A laser receiver stands above each end of a screeding head, on this part.

From the part's foot upward:
- It stands in a socket of 25.6 mm bore, 50 mm deep, where two M6 set screws press on it at 18 and 38 mm.
- A hand-tightened clamp with a 26 mm bore, 63.5 mm high, carries the receiver. Users set its centre anywhere from 150 to 350 mm. Clamp and receiver weigh about 1.8 kg.
- A rubber plug closes the top.

People grab it when they climb past: take 200 N sideways at the top. It rides on an axis that moves up and down all day, so keep it light. Rain, cement splash and hosing. Yearly need: 240.

Socket and clamp call for a 25.4 mm round, and the clamp must slide along it, so plain drawn tube with no features does the job. It is sawn to 415 mm: the clamp at its highest reaches 382 mm, and a little is left over.

The grab at the top decides the wall. The lever above the socket is 365 mm, so 200 N gives 73 N m. With 2 mm of wall the section modulus is about 800 mm³ and the stress 91 MPa, which 6063-T6 takes without a permanent bend. A lasting bend would shift the receiver and with it the floor.

The tube weighs about 0.16 kg; steel of the same size would weigh three times as much. The surface is left bare, so cement splashes must be washed off before they etch it.

The part in CadQuery (millimetres):

```python
"""Mast."""

import cadquery as cq

ROD_TOP = 1330
SOCKET_WEB = 40
MAST_D, MAST_WALL, MAST_TOP = 25.4, 2, 1785


def round_tube(d, wall, length):
    return cq.Workplane("XY").circle(d / 2).circle(d / 2 - wall).extrude(length)


MAST_L = MAST_TOP - ROD_TOP - SOCKET_WEB


def make_mast():
    return round_tube(MAST_D, MAST_WALL, MAST_L)


result = make_mast()
```
